Lower housing of a see-through walking toy that will be dropped; 300,000 a year. Datum: floor, midline, middle hips; x left, y rearward, z up, in mm.

- Upper housing: seam at z 16.8, outline 36 × 53.
- Six 5.2 hip balls centred on the seam: (±13.8, ±13.2), (±12.3, 0). Each has a 1.8 pin, 3.8 long, pointing down, which may swing only sideways.
- Legs: 3.2 necks on both sides of each ball, swinging 12° each way, the middle ones 15°.
- Gearbox: 1.2 plates at x ±3.8 standing on z 11.9; tenons 3 long at y −11.5, 14.5.
- Six crank gears, 10.2 across, x ±4.55 to ±6.15, centred on the seam at the hips' y; one wheel, 10.6 across, x 1.2 to 2.8, centred at y −6.6, z 17.1. All reach slightly below z 11.9.
- Gear covers: x ±6.3 to ±7.5, y −17.7 to 17.7, standing on z 11.9.
- Two 0.6 leads along the floor at x −1.4 and 0.4.
- Three LR44 cells below, y −13.5, −1, 11.5, tops at z 10.3.
- Contact strips with 1.2 holes: (±4.7, −7.25), (±4.7, 7.6) below the floor; (±1.8, −16) above.
- Battery door: 3 wide hooks at x ±5.1 in front; M1.6 nut at (0, 20.2).
- Screws of 1.7 from below: (±9.6, −19.6), (0, −22.95), (±7.85, 20.6). The bosses above them are 3.6 across, the rear two 4.1, with their feet at z 14.4.
- Switch 8.5 × 3.7 at y 24.2, lever downward.

The housing must survive falls and stay see-through, so it is clear PC, moulded. The seam runs through the hip centres. Each ball therefore gets an open half socket, with 0.06 mm of play, that the mould can leave straight up. Slots 1.9 mm wide take the guide pins and let them swing only sideways.

Outer walls are 1.6 mm and the floor 1.2 mm. The wall thins to about 1.1 mm behind the switch and at the foremost screw, and to about 1 mm at the front guide pins' slots; the rear pins' slots break out through the sloping flank. The floor thins to 0.8 mm in the hollows under the crank gears and the wheel. The floor carries the gearbox in four mortises, the nut in a hexagonal pocket and the switch in a frame. Below it, thin-walled pockets of about 11.8 mm hold the cells, and full-height partitions keep neighbouring cans apart.

The contacts sit on 1.1 mm studs, which are melted down to heads, so they need no screws. The windows for the door's hooks lie in the front wall and are open up to the seam, so the mould needs no slide. Wells sink the five screw heads, and sockets above locate the bosses of the upper parts.

CAD program (build123d, mm):

```python
"""Belly."""

import functools
import math
from build123d import *

UP = (Align.CENTER, Align.CENTER, Align.MIN)
DOWN = (Align.CENTER, Align.CENTER, Align.MAX)
SIDES = (1, -1)  # left, right
DRAFT = 1
WALL, THIN, KEEL_T = 1.6, 1.2, 1.05  # outer walls; floor, ribs and plates; under the cells
DOOR_Z = 3.45
FLOOR_Z = 10.7
CHINE_Z = 13.2
SEAM_Z = 16.8
FLOOR_TOP = FLOOR_Z + THIN
FRONT_Y, REAR_Y = -26, 27.4
SEAM_PLAN = [(7, FRONT_Y), (14, -20.5), (17, -15.7), (18, -8), (17.2, 0), (15, 16.2), (11.5, 22.5), (5.5, REAR_Y)]
FLOOR_PLAN = [(6.9, FRONT_Y + 0.2), (12.6, -21.3), (14.4, -14), (14.4, -6), (11.8, 15), (10.7, 22), (5.3, REAR_Y - 0.2)]
DOOR_FRONT = FRONT_Y + WALL + 0.1
TAB_X = 5.1
TAB_W = 3
LEDGE_Z = 14.5
HOOK = 0.8
SCREW_D = 1.7
SCREW_Z, BOSS_Z, BOSS_D, REAR_BOSS_D, WELL_D = 13.2, 14.4, 3.6, 4.1, 3.5  # head's seat, foot of the bosses
FRONT_SCREWS, NOSE_SCREW = [(s * 9.6, -19.6) for s in SIDES], (0, -22.95)
REAR_SCREWS = [(s * 7.85, 20.6) for s in SIDES]  # through the upper housing into the part above it
BOSSES = [(at, BOSS_D) for at in (*FRONT_SCREWS, NOSE_SCREW)] + [(at, REAR_BOSS_D) for at in REAR_SCREWS]
DOOR_SCREW = (0, 20.2)
DOOR_SCREW_D = 1.6
NUT_AF, NUT_H = 3.2, 1.3  # ISO 4032 M1.6
WALL_RIBS = [(16.2, -6.6), (14.6, 6.6)]  # their outer ends, between the legs
SIDE_RIBS, SIDE_RIB = [(17.8, -6.6), (16.2, 6.6), (13.3, 19)], (1.2, 1)  # outside, across the seam
LEAD_X, LEAD_D, FORK_D, FORKS_Y = -1.4, 0.6, 1.3, (-5, 8.4, 14)
FORK_NIP = 0.1  # on the lead's insulation
FORK_PITCH = LEAD_D - FORK_NIP + FORK_D
SLIP = 0.12
FINE, COARSE = 0.3, 0.4  # modules: the two fast stages on steel pins; the crank rows, which take the legs' blows
WHEEL_TEETH = 34
PINION_TEETH = 9
CRANK_TEETH = 24
FACE = 1.6
MESH = COARSE * (PINION_TEETH + CRANK_TEETH) / 2
PINION_RISE = 90 / (PINION_TEETH + CRANK_TEETH)  # so far above their line, an odd pinion sets two cranks just half a turn apart
IDLER_Y, SHAFT_Z = MESH * math.cos(math.radians(PINION_RISE)), SEAM_Z + MESH * math.sin(math.radians(PINION_RISE))
SHAFT_Y = -IDLER_Y
CRANK_Y = {"front": 2 * SHAFT_Y, "middle": 0, "rear": 2 * IDLER_Y}
PLAY = 0.15  # at the gears' thrust faces
PLATE_IN = 3.2
PLATE_OUT = PLATE_IN + THIN
GEAR_X = PLATE_OUT + PLAY
COVER_X = GEAR_X + FACE + PLAY
JOURNAL_D = 7.2
WHEEL_X = 1.2
THROW = 1.5
SOCKET_X = 6.7
TENONS_Y, TENON_L = (-11.5, 14.5), 3
GEARBOX_PEG_D = 1.2
COVER_PEGS, COVER_RIM = [(y, z) for y in (SHAFT_Y, IDLER_Y) for z in (13.3, 20.75)], 0.9
SWITCH_Y = 24.2
SWITCH_L = 8.5
SWITCH_W = 3.7
SWITCH_TRAVEL = 2
LEVER_L = 2
LEVER_W = 1.5
CELL_POCKET_D = 11.8
CELL_GAP, CELL_PITCH = 0.4, 12.5  # the gap, over and under, holds the contacts
CELL_Z = DOOR_Z + KEEL_T + CELL_GAP
CELL_Y = [-1 + k * CELL_PITCH for k in (-1, 0, 1)]
POCKET_H, PARTITION_W, PARTITION_Z = 2.9, 4, CELL_Z + 0.2
POLE_X, POLE_MARK = 8.6, (2.2, 0.7, 0.3)
STRIP = 0.15
BAR_W = 2.6
LEAF_W = 3
TAG_W = 1.6
BRIDGE_W, BRIDGE_SLOT = 4.2, (PARTITION_W + 0.4, 1.6)
STAKE_X = 4.7
PLUS_STAKE_X = 1.8
STAKE_D = 1.1
STAKE_HEAD_D = 1.8
STAKE_HEAD_H = 0.45
MINUS_TAG = [(1.45, -90), (2, 0)]
PLUS_LEAF = [(2.7, -97), (2.35, 60), (1.4, 0)]  # with no cell in, its flared end still stands outside the cell's outline
ROOF_BRIDGE_Y, DOOR_BRIDGE_Y = CELL_Y[0] + CELL_PITCH / 2, CELL_Y[1] + CELL_PITCH / 2
MINUS_Y, PLUS_Y = CELL_Y[2] - 3.9, CELL_Y[0] - 2.5
BALL_D = 5.2
NECK_D = 3.2
NECK_R = 0.5
GUIDE_D, GUIDE_L, GUIDE_PLAY, HIP_PLAY = 1.8, 3.8, 0.1, 0.06
HIP_BLOCK = (3.4, 7.6)
SLOT_END = 0.1  # outward from a rear hip, where the floor of its guide slot ends
SWING = {"front": 12, "middle": 15, "rear": 12}  # half angle of the cone that the crank gives
HIP_X = {k: SOCKET_X + THROW / math.tan(math.radians(a)) for k, a in SWING.items()}
BLADE_YAW = {"front": -22, "middle": 0, "rear": 10}


def level(plan, z, inset=0.0):
    """A plan's corners at height z, drawn in towards the middle."""
    return [(x - inset, y - inset * y / REAR_Y, z) for x, y in plan]


def faceted(corners, wall=0.0, open_to=()):
    """The convex body on the left corners and their mirror images; with a wall, the room inside it, open where a face looks along open_to."""
    with BuildPart() as hull:
        ConvexPolyhedron(sorted({(s * x, y, z) for x, y, z in corners for s in SIDES}))
    with BuildPart() as body:
        Box(200, 200, 200)
        for facet in hull.faces():
            way = facet.normal_at()
            is_open = any(way.dot(Vector(o).normalized()) > 0.9999 for o in open_to)
            split(bisect_by=Plane(facet.center(), z_dir=way).offset(0.5 if is_open else -wall), keep=Keep.BOTTOM)
    return body.part


def post(at, z0, z1, d):
    """A drafted round post or core pin, d across at z0 and slimmer towards z1."""
    slim = abs(z1 - z0) * math.tan(math.radians(DRAFT * 0.6))
    return Solid.make_cone(d / 2, d / 2 - slim, abs(z1 - z0), Plane((*at, z0), z_dir=(0, 0, z1 - z0)))


def rib(at, z0, z1, size):
    """A drafted rib of that size at z1, thicker towards its root at z0."""
    grow = 2 * abs(z1 - z0) * math.tan(math.radians(DRAFT * 0.6))
    with BuildPart() as block:
        for z, more in ((z0, grow), (z1, 0)):
            with BuildSketch(Plane((*at, z))):
                Rectangle(size[0] + more, size[1] + more)
        loft(ruled=True)
    return block.part


def across(x, y, z, side=1):
    """The plane of a gear: its z runs across the body, outward on that side."""
    return Plane((side * x, y, z), x_dir=(0, 1, 0), z_dir=(side, 0, 0))


HIPS = [(kind, side, (side * HIP_X[kind], y)) for kind, y in CRANK_Y.items() for side in SIDES]


@functools.cache
def belly_body(wall=0.0):
    corners = level(SEAM_PLAN, SEAM_Z) + level(SEAM_PLAN, CHINE_Z, 0.12) + level(FLOOR_PLAN, FLOOR_Z)
    return faceted(corners, wall, [(0, 0, 1), (0, 0, -1)] if wall else [])


def hip_blocks(root_z):
    """The blocks that carry the half sockets of the hips, from the root to the seam."""
    return [rib(at, root_z, SEAM_Z, HIP_BLOCK) for _, _, at in HIPS]


def side_ribs(z):
    return [rib((s * x, y), SEAM_Z, z, SIDE_RIB) for x, y in SIDE_RIBS for s in SIDES]


@functools.cache
def hip_seats():
    """What the hip balls and the swinging necks take out of both housing halves."""
    with BuildPart() as seats:
        for kind, side, (x, y) in HIPS:
            waist, reach = NECK_D / 2 + HIP_PLAY + NECK_R / 4, HIP_BLOCK[0] / 2 + 0.3
            mouth = waist + reach * math.tan(math.radians(SWING[kind] + 1))
            with Locations(across(abs(x), y, SEAM_Z, side)):
                Sphere(BALL_D / 2 + HIP_PLAY)
                Cone(waist, mouth, reach, align=UP)
                Cone(mouth, waist, reach, align=DOWN)
    return seats.part


def gear_room(pitch_d, x, y, z, side=1):
    """Room for a gear whose inner face stands at x."""
    return Solid.make_cylinder(pitch_d / 2 + 0.48, FACE + 0.4, across(x - 0.2, y, z, side))


def cover_outline(more=0.0):
    """A gear cover seen from outside, about the middle crank's axis: round over the end cranks, square on the floor."""
    r = JOURNAL_D / 2 + COVER_RIM + more
    with BuildSketch() as outline:
        SlotCenterToCenter(2 * CRANK_Y["rear"], 2 * r)
        Rectangle(2 * (CRANK_Y["rear"] + r), SEAM_Z - FLOOR_TOP, align=(Align.CENTER, Align.MAX))
        with Locations(*[(y, z - SEAM_Z) for y, z in COVER_PEGS if z > SEAM_Z]):
            Circle(GEARBOX_PEG_D / 2 + 0.75 + more)
    return outline.sketch


@functools.cache
def drive_room():
    """What the cranks and their covers take out of both housing halves."""
    with BuildPart() as room:
        extrude(across(COVER_X - PLAY, 0, SEAM_Z) * cover_outline(SLIP), amount=THIN + PLAY + SLIP)
        add([gear_room(COARSE * CRANK_TEETH, GEAR_X, y, SEAM_Z) for y in CRANK_Y.values()])
        mirror(about=Plane.YZ)
    return room.part


def leg_windows(z):
    """Openings in the side walls, from the seam to z, flared for the legs' sweep."""
    with BuildPart() as windows:
        for kind, y in CRANK_Y.items():
            start, half, fore = HIP_X[kind] + HIP_BLOCK[0] / 2 + 0.1, 2.9, math.tan(math.radians(BLADE_YAW[kind]))
            flare = half + 5 * math.tan(math.radians(SWING[kind]))
            with BuildSketch(Plane.XY.offset(SEAM_Z + math.copysign(0.1, SEAM_Z - z))):
                Polygon((start, y - half), (start + 5, y - flare + 5 * min(fore, 0)), (start + 5, y + flare + 5 * max(fore, 0)), (start, y + half), align=None)
            extrude(amount=math.copysign(abs(z - SEAM_Z) + 0.1, z - SEAM_Z), taper=DRAFT)
        mirror(about=Plane.YZ)
    return windows.part


def stake(at, z, way, staked, head_d=STAKE_HEAD_D):
    """A stud for a contact strip: as moulded, or with its end melted down to a head."""
    proud = STAKE_HEAD_H * (head_d / STAKE_D) ** 2
    with BuildPart() as stud:
        with Locations(Plane((*at, z), z_dir=(0, 0, way))):
            Cylinder(STAKE_D / 2, STRIP + (STAKE_HEAD_H if staked else proud), align=UP)
            if staked:
                with Locations((0, 0, STRIP)):
                    Cylinder(head_d / 2, STAKE_HEAD_H, align=UP)
    return stud.part


def belly_recesses():
    """What is formed from below: the wells of the screws' heads and the channels under the hook windows."""
    wells = [post(at, FLOOR_Z - 0.5, SCREW_Z, WELL_D + 0.06) for at, _ in BOSSES]
    return wells + [rib((s * TAB_X, FRONT_Y - 0.7), FLOOR_Z - 0.5, LEDGE_Z - 1, (TAB_W + 0.2, 2)) for s in SIDES]


staked = True

with BuildPart() as inner:
    add(hip_blocks(FLOOR_Z))
    add([post(at, FLOOR_Z, BOSS_Z + 1, d + 2 * THIN + 0.1) for at, d in BOSSES])
    add(post(DOOR_SCREW, FLOOR_Z, FLOOR_TOP + NUT_H, NUT_AF + 2.8))
    add(rib((0, SWITCH_Y), FLOOR_Z, FLOOR_TOP + 2.2, (SWITCH_L + 2 * THIN, SWITCH_W + 2 * THIN)))
    add([rib((s * (x - 0.7), y), FLOOR_Z, SEAM_Z, (3.4, THIN + 0.04)) for x, y in WALL_RIBS for s in SIDES])
    with Locations((0, 0, FLOOR_Z)):
        Box(40, 60, THIN, align=UP)
with BuildPart() as belly:
    add(belly_body())
    add(belly_body(WALL) - inner.part, mode=Mode.SUBTRACT)
    add(side_ribs(CHINE_Z))
    add(hip_seats(), mode=Mode.SUBTRACT)
    add(leg_windows(SEAM_Z - 2.9), mode=Mode.SUBTRACT)
    add([drive_room(), gear_room(FINE * WHEEL_TEETH, WHEEL_X, SHAFT_Y, SHAFT_Z)], mode=Mode.SUBTRACT)
    # the wall ribs run on above the seam, inside the upper housing
    add([rib((s * (x - 1.3), y), SEAM_Z, SEAM_Z + 1.4, (2.1, THIN)) for x, y in WALL_RIBS for s in SIDES])
    # forks nip both leads and hold them on the floor, clear of the gears
    prongs = [(LEAD_X + k * FORK_PITCH, y) for y in FORKS_Y for k in (-0.5, 0.5, 1.5) if k < 1 or y > MINUS_Y]
    add([post(at, FLOOR_TOP, FLOOR_TOP + 1.5, FORK_D) for at in prongs])
    # slots for the guide pins, which keep the legs upright
    for _, _, (x, y) in HIPS:
        with BuildSketch(Plane.XZ.offset(-y)):
            with Locations((x, SEAM_Z)):
                Circle(GUIDE_L + 0.2)
                Rectangle(HIP_BLOCK[0] + 0.6, 3 * GUIDE_L, mode=Mode.INTERSECT)
        extrude(amount=(GUIDE_D + GUIDE_PLAY) / 2, both=True, mode=Mode.SUBTRACT)
    # the rear slots run out through the sloping flank, and end square to leave it a blunt edge
    with Locations(*[(s * (HIP_X["rear"] + SLOT_END + HIP_BLOCK[0] / 2), CRANK_Y["rear"], SEAM_Z) for s in SIDES]):
        Box(HIP_BLOCK[0], GUIDE_D + GUIDE_PLAY, SEAM_Z - FLOOR_Z, align=DOWN, mode=Mode.SUBTRACT)
    # screw seats, with sockets that locate the bosses above
    add(belly_recesses(), mode=Mode.SUBTRACT)
    for at, d in BOSSES:
        with Locations((*at, BOSS_Z)):
            Cone(d / 2 + 0.08, d / 2 + 0.2, SEAM_Z - BOSS_Z, align=UP, mode=Mode.SUBTRACT)
            Cylinder(SCREW_D / 2 + 0.15, 3, mode=Mode.SUBTRACT)
    # windows and slots for the door's hooks
    with Locations(*[(s * TAB_X, FRONT_Y, LEDGE_Z) for s in SIDES]):
        Box(TAB_W + 0.3, 2 * WALL + 0.4, 3, align=UP, mode=Mode.SUBTRACT)
    add([rib((s * TAB_X, DOOR_FRONT + (THIN + HOOK) / 2 + 0.25), SEAM_Z, FLOOR_Z - 0.1, (TAB_W + 0.2, THIN + HOOK + 0.5)) for s in SIDES], mode=Mode.SUBTRACT)
    # pockets for the door's nut and the switch
    with BuildSketch(Plane((*DOOR_SCREW, FLOOR_TOP))):
        RegularPolygon((NUT_AF + SLIP) / 2, 6, major_radius=False)
        with Locations((0, 2)):
            Rectangle(1.8, 2)
    extrude(amount=3, mode=Mode.SUBTRACT)
    with Locations((*DOOR_SCREW, FLOOR_TOP)):
        Cylinder(DOOR_SCREW_D / 2 + 0.15, 3, mode=Mode.SUBTRACT)
    add(rib((0, SWITCH_Y), SEAM_Z, FLOOR_TOP, (SWITCH_L + 0.15, SWITCH_W + 0.15)), mode=Mode.SUBTRACT)
    with Locations((0, SWITCH_Y, FLOOR_TOP)):
        Box(LEVER_L + SWITCH_TRAVEL + 1, LEVER_W + 1, 3, mode=Mode.SUBTRACT)
    # mortises for the gearbox, and ways for the end contacts
    with Locations(*[(s * (PLATE_IN + THIN / 2), y, FLOOR_TOP) for s in SIDES for y in TENONS_Y]):
        Box(THIN + SLIP, TENON_L + SLIP, 3, mode=Mode.SUBTRACT)
    add(rib((0, PLUS_Y - PLUS_LEAF[0][0] - 0.3), SEAM_Z, FLOOR_Z - 0.1, (LEAF_W + 0.4, 2)), mode=Mode.SUBTRACT)
    # three pockets for LR44 cells, with partitions of their full height, which keep the cans apart
    with BuildSketch(Plane.XY.offset(FLOOR_Z)):
        with Locations(*[(0, y) for y in CELL_Y]):
            Circle(CELL_POCKET_D / 2 + THIN)
        with Locations(*[(0, CELL_Y[0] + (k - 0.5) * CELL_PITCH) for k in range(4)]):
            Rectangle(20, BAR_W + 0.5, mode=Mode.SUBTRACT)
        for y, width in ((ROOF_BRIDGE_Y, BRIDGE_W), (MINUS_Y, BAR_W)):
            with Locations((0, y)):
                Rectangle(20, width + 0.4, mode=Mode.SUBTRACT)
    extrude(amount=-POCKET_H)
    add([rib((0, y), FLOOR_Z, PARTITION_Z, (PARTITION_W - 0.1, BRIDGE_SLOT[1] - 0.15)) for y in (ROOF_BRIDGE_Y, DOOR_BRIDGE_Y)])
    add([post((0, y), CELL_Z, FLOOR_Z, CELL_POCKET_D + 0.12) for y in CELL_Y], mode=Mode.SUBTRACT)
    add(rib((0, MINUS_Y - MINUS_TAG[0][0] - 0.6), CELL_Z, FLOOR_TOP + 0.1, (TAG_W + 0.2, 1.7)), mode=Mode.SUBTRACT)  # for the minus tag
    # beside each pocket, the pole that faces the door
    for k, y in enumerate(CELL_Y):
        with Locations(*[(s * POLE_X, y, FLOOR_Z) for s in SIDES]):
            for turn in ((90,) if k % 2 else (0, 90)):
                Box(*POLE_MARK, rotation=(0, 0, turn), align=DOWN)
    for s in SIDES:
        add([stake((s * STAKE_X, y), FLOOR_Z, -1, staked) for y in (ROOF_BRIDGE_Y, MINUS_Y)])
        add(stake((s * PLUS_STAKE_X, PLUS_Y), FLOOR_TOP, 1, staked))

result = belly.part
```
